- Job: one of two plates that carry a robot's spot welding gun. It joins the gun's transformer to the plate on the robot's wrist.
- Datum: the first of two 10 mm dowels in the transformer's flat side, x toward the second dowel at (93, 0).
- Transformer threads: M12 at (0, 44), (0, −48), (93, 44) and (93, −48).
- Mounting plate: aluminium 5052, 20 mm thick and 132 mm high. Its face runs through (−208, −40) and (−156, −148), square to this plate.
- A 12 mm aluminium rib stiffens the outer face from the mounting plate inward.
- Load: half of a 98 kg gun at 2 g, 960 N in any direction, up to 0.4 m from the mounting plate.
- Weld spatter and water.
- 300 a year.

The plate has to reach from the dowels to a face tilted 26° from square to their line, and it joins another 5052 plate. I laser-cut it from 15 mm 5052-H32 and weld it on.

The tail is 120 mm high where it meets the mounting plate, which leaves 6 mm above and below for the weld. Bending there in the plate's own plane is 960 N × 0.4 m = 384 N m on a section modulus of 15 × 120² / 6 = 36,000 mm³, or 11 MPa. That is low even for aluminium softened by welding. Sideways, where the plate is weaker, the rib stiffens it.

Four 13.5 mm holes clear the M12 bolts. Counterbores of 25 mm, 6 mm deep, leave 9 mm under the washers.

One dowel hole is round. The other is a slot 10 mm wide and 12 mm long, lying along the line of the pair. It fixes the angle but forgives an error in the 93 mm distance. Both are cut after welding, so distortion doesn't move them.

The model, in CadQuery:

```python
"""Near side plate.

The origin is the gun's main pivot, at the middle of the plate's thickness; the brief's datum, the first dowel, is at (-41, -312).
x and y run as in the brief, and the outer face, with the counterbores, is up.
"""

import cadquery as cq

GUN_LEAN = 18
BRACKET_AT, BRACKET_LEAN = (-95, -283), 8
SIDE_T, SIDE_END, SIDE_Y, SIDE_KNEE, SIDE_COUNTERBORE = 15, 70, (-386, -242), (-30, -32), (25, 6)
SIDE_BOLTS = [(x, y) for x in (-41, 52) for y in (-268, -360)]
SIDE_DOWELS = [(-41, -312), (52, -312)]
MOUNT_X = -245
BRACKET_HALF_HEIGHT = 66
CLEAR = {3: 3.4, 4: 4.5, 5: 5.5, 6: 6.6, 8: 9, 10: 11, 12: 13.5}
LEAD_IN = 0.6
DOWEL_SLOT = 2
GUN = cq.Location((0, 0, 0), (0, 0, 1), -GUN_LEAN)
BRACKET = cq.Location((*BRACKET_AT, 0)) * cq.Location((0, 0, 0), (0, 0, 1), BRACKET_LEAN)


def seen_from(frame, other, x, y):
    """x and y, in one side-view frame, of a point of another."""
    return (frame.inverse * other * cq.Location((x, y, 0))).toTuple()[0][:2]


def rounded(corners):
    """A polygon of corners (x, y) or (x, y, radius)."""
    points = [corner[:2] for corner in corners]
    sketch = cq.Sketch().polygon(points + points[:1])
    for x, y, radius in [corner for corner in corners if len(corner) == 3]:
        sketch = sketch.vertices(cq.selectors.NearestToPointSelector((x, y, 0))).fillet(radius).reset()
    return sketch


def side_outline():
    tail = [seen_from(GUN, BRACKET, x, y) for x, y in ((SIDE_KNEE[0] + 30, BRACKET_HALF_HEIGHT - 6), (MOUNT_X, BRACKET_HALF_HEIGHT - 6),
                                                       (MOUNT_X, 6 - BRACKET_HALF_HEIGHT), (SIDE_KNEE[1] - 45, 6 - BRACKET_HALF_HEIGHT))]
    return rounded([(SIDE_KNEE[0], SIDE_Y[0], 10), (SIDE_END, SIDE_Y[0], 5), (SIDE_END, SIDE_Y[1], 5), (tail[0][0], SIDE_Y[1], 20), tail[1], tail[2],
                    (*tail[3], 20)])


dowel, slot = SIDE_DOWELS

plate = cq.Workplane("XY").placeSketch(side_outline()).extrude(SIDE_T / 2, both=True)
plate = (
    plate.faces(">Z").workplane(origin=(0, 0, 0))
    .pushPoints(SIDE_BOLTS).cboreHole(CLEAR[12], *SIDE_COUNTERBORE)
)
plate = plate.faces(">Z").workplane(origin=(0, 0, 0)).pushPoints([dowel]).hole(10)

# The slot fits the dowel across the line of the pair, which is the x axis, and leaves it room along that line.
plate = (
    plate.faces(">Z").workplane(origin=(0, 0, 0))
    .pushPoints([slot]).slot2D(DOWEL_SLOT + 10, 10).cutBlind(-SIDE_T)
)
plate = (
    plate.faces(">Z")
    .edges(cq.selectors.BoxSelector((slot[0] - 10, slot[1] - 10, 0), (slot[0] + 10, slot[1] + 10, SIDE_T)))
    .chamfer(LEAD_IN)
)

result = plate
```
